Lower base plate of a ceiling-hung picking robot, 120 a year, dry hall. Origin: centre of the underside, x along an arm, z up; repeat every 120°.

- Hub below: 95.97 spigot, 4 high; M6 at radius 58, 60° from x.
- Drive housing on top: M8 screws from below at (125, 66), (125, 122); 6 mm dowels at (109, 52), (109, 128).
- Shoulder branch below, reaching x = 140: M8 from below at (72, ±21), (130, ±21); dowels at (61, 0), (131, 0).
- Crank buffer on top, 20 across, M6 stud 10 long, at (155, 14): 4.2 kN down.
- Covers and holders below: M4 at (±17, 130.5), (133, 92).
- On top, M4: earth at (−30, 72), first arm only; air parts at (6, 57.5), (−18, 57.5), other two arms.

Stay within y = 138, and within x = 147 beyond y = 42.

The plate ties the drives to the shoulders, so both faces carry locating features and must be parallel. I mill it from 30 mm 6061 plate, facing both sides down to 25 mm. That depth takes the hub's blind M6 holes, 20 mm with their core, and leaves 16 mm under the housing screws' sunk heads.

A 96 mm bore centres the hub. Each dowel pair gets one round hole and one slot pointing at it, so small errors in spacing don't jam the housing or branch.

The outline has three long edges at 138 mm and ends at x = 146 beside the housings. A spur beyond that carries each crank buffer over its full 20 mm. The buffer stands 15 mm past the branch: 4.2 kN × 15 mm on a strip 40 wide and 25 thick gives 15 MPa.

The part in CadQuery (millimetres):

```python
"""Lower plate."""

import math
import cadquery as cq

THIRDS = (0, 120, 240)
STOP_AT = (155, 14)
STOP_STUD = 10
LOWER_T = 25
PLATE_EDGE, PLATE_END, PLATE_SPUR = 138, 146, 24
HOLDER_SCREWS = [(17, 130.5), (-17, 130.5)]
AIR_X = -6
AIR_Y = 72
AIR_SCREWS = [(12, -14.5), (-12, -14.5)]
EARTH_AT = (-30, 72)  # the earth screw, on the first arm only
BOTTOM_COVER_SCREW = (133, 92)
FOOT_SCREWS = [(125, 66), (125, 122)]
FOOT_DOWELS = [(109, 52), (109, 128)]
HUB_SPIGOT = 96
HUB_SCREW_R = 58
BRANCH_SCREWS = [(72, 21, 55), (72, -21, 55), (130, 21, 15), (130, -21, 15)]  # x, y; the third figure belongs to the branch and isn't used here
BRANCH_DOWELS, DOWEL_DEPTH = [(61, 0), (131, 0)], 12
PITCH = {3: 0.5, 4: 0.7, 5: 0.8, 6: 1, 8: 1.25, 12: 1.75}
CLEAR = {3: 3.4, 4: 4.5, 5: 5.5, 6: 6.6, 8: 9}
SPOT = {3: 6.2, 4: 8, 5: 10, 6: 11, 8: 14.5}


def polar(r, turn):
    return r * math.cos(math.radians(turn)), r * math.sin(math.radians(turn))


def round_base(points):
    """The points of one arm's frame, for all three arms."""
    turned = []
    for turn in THIRDS:
        c, s = polar(1, turn)
        turned += [(x * c - y * s, x * s + y * c) for x, y in points]
    return turned


def into(z, depth):
    """The signed depth of a cut into the metal from the face at z."""
    return depth if z == 0 else -depth


def drilled(body, points, z, d, depth):
    face = cq.Workplane("XY", origin=(0, 0, z))
    return body.copyWorkplane(face).pushPoints(points).circle(d / 2).cutBlind(into(z, depth))


def tapped(body, points, z, d, depth):
    """A blind thread, with three pitches of core hole under it."""
    pitch = PITCH[d]
    body = drilled(body, points, z, d, depth)
    return drilled(body, points, z, round(d - pitch + 0.01, 1), depth + 3 * pitch)


def counterbored(body, points, z, d, sink, depth):
    body = drilled(body, points, z, SPOT[d], sink)
    return drilled(body, points, z, CLEAR[d], depth)


def dowel_slots(body, hole, slot, z, d=6, run=1):
    """They point at the hole or pilot that they are paired with."""
    angle = math.degrees(math.atan2(slot[1] - hole[1], slot[0] - hole[0]))
    width = d + 0.01
    for turn, (x, y) in zip(THIRDS, round_base([slot])):
        face = cq.Workplane("XY", origin=(x, y, z))
        body = body.copyWorkplane(face).slot2D(2 * run + width, width, angle + turn).cutBlind(into(z, DOWEL_DEPTH))
    return body


spur = (PLATE_EDGE + PLATE_SPUR / 2) / math.cos(math.radians(30))
corners = [(spur, PLATE_SPUR), (PLATE_END, PLATE_SPUR), (PLATE_END, PLATE_EDGE)]
plate = cq.Workplane("XY").polyline(round_base(corners)).close().extrude(LOWER_T)
for corner, r in zip(corners, (1.5, 8.5, 3)):
    reach = math.hypot(*corner)
    plate = (
        plate.edges("|Z")
        .filter(lambda e: abs(math.hypot(e.Center().x, e.Center().y) - reach) < 0.1)
        .fillet(r)
    )

plate = drilled(plate, [(0, 0)], LOWER_T, HUB_SPIGOT, LOWER_T)
plate = plate.faces("<Z").edges(cq.selectors.RadiusNthSelector(-1)).chamfer(0.5)
plate = counterbored(plate, round_base(FOOT_SCREWS), 0, 8, 9, LOWER_T)
for (hole, slot), z in ((FOOT_DOWELS, LOWER_T), (BRANCH_DOWELS, 0)):  # a hole and a slot for each pair of dowels
    plate = drilled(plate, round_base([hole]), z, 6, DOWEL_DEPTH)
    plate = dowel_slots(plate, hole, slot, z)
plate = drilled(plate, round_base([s[:2] for s in BRANCH_SCREWS]), LOWER_T, 8, LOWER_T)
plate = tapped(plate, round_base([polar(HUB_SCREW_R, 60)]), 0, 6, 17)
plate = tapped(plate, round_base([*HOLDER_SCREWS, BOTTOM_COVER_SCREW]), 0, 4, 10)
plate = tapped(plate, round_base([(AIR_X + x, AIR_Y + y) for x, y in AIR_SCREWS])[2:], LOWER_T, 4, 14)  # valve and manifold
plate = tapped(plate, [EARTH_AT], LOWER_T, 4, 14)
plate = tapped(plate, round_base([STOP_AT]), LOWER_T, 6, STOP_STUD + 2)

result = plate
```
